- Closes the belt room at the outer end of a robot's arm, and carries the gripper's air and signal outlets.
- Datum: pitch axis, with x pointing out along the arm.
- It lies on a flat rim, 12 mm wide. The rim's outside is a band round two circles: radius 102 mm at the datum and 97.5 mm at x = -280.
- The rim has ten M5 threads along its middle.
- Outlets: an M14 air union at x = -262 on the centreline, and an M12 socket 30 mm beside it. Each is clamped by a nut, with 16 mm of thread.
- Load: tugs from the gripper's hose and cable.
- It comes off for every belt change, and moves with the arm.
- 150 a year.

This is a lid that travels at the end of an arm, so it should be light, flat and quick to remove. I laser cut it from 3.04 mm 6061-T6 sheet. Its area is about 87,000 mm², so it weighs 0.7 kg; in steel it would be 2.1 kg.

The outline follows the rim's outside, so no edge stands out to catch a hose. Ten 5.5 mm holes match the rim's threads: four round each end and one halfway along each straight side, where the spacing is about 165 mm.

The outlets pass through 14.5 and 12.5 mm holes near the inner end. Both holes lie well inside the rim, so their nuts and bodies clear it. The sheet leaves plenty of each outlet's thread for the nut.

There is no gasket. The lid keeps out hands and coarse dirt, but not fine dust.

The model, in CadQuery:

```python
"""Belt cover."""

import math
import cadquery as cq

PLATE_3 = 3.04
FORK_HEEL = -280
FORK_HEEL_R = 97.5
FORK_TIP_R = 102
FORK_RIM = 12
OUTLETS = {"Air": (14, (-262, 0), 180), "Tool": (12, (-262, 30), 200)}  # thread, place on the belt cover and turn of the gripper's air union and socket
CLEAR = {3: 3.4, 4: 4.5, 5: 5.5, 6: 6.6, 8: 9, 10: 11, 12: 13.5}


def polar(radius, angle, centre=(0, 0)):
    return centre[0] + radius * math.cos(math.radians(angle)), centre[1] + radius * math.sin(math.radians(angle))


def grid(xs, ys):
    return [(x, y) for x in xs for y in ys]


def both(size, middle=0):
    return middle - size, middle + size


FORK_LID_SCREWS = ([polar(FORK_TIP_R - FORK_RIM / 2, angle) for angle in (-75, -25, 25, 75)] + [polar(FORK_HEEL_R - FORK_RIM / 2, angle, (FORK_HEEL, 0)) for angle in (105, 155, 205, 255)]
                   + grid([FORK_HEEL / 2], both((FORK_TIP_R + FORK_HEEL_R - FORK_RIM) / 2)))

# Angle at which the straight sides touch both end circles
touch = math.degrees(math.acos((FORK_TIP_R - FORK_HEEL_R) / FORK_HEEL))
heel_start = polar(FORK_HEEL_R, -touch, (FORK_HEEL, 0))

result = (
    cq.Workplane("XY")
    .moveTo(*heel_start)
    .lineTo(*polar(FORK_TIP_R, -touch))
    .threePointArc((FORK_TIP_R, 0), polar(FORK_TIP_R, touch))
    .lineTo(*polar(FORK_HEEL_R, touch, (FORK_HEEL, 0)))
    .threePointArc((FORK_HEEL - FORK_HEEL_R, 0), heel_start)
    .close()
    .extrude(PLATE_3)
    .faces(">Z")
    .workplane(origin=(0, 0, 0))
    .pushPoints(FORK_LID_SCREWS)
    .hole(CLEAR[5])
)

for size, spot, _ in OUTLETS.values():
    result = result.faces(">Z").workplane(origin=(0, 0, 0)).pushPoints([spot]).hole(size + 0.5)
```
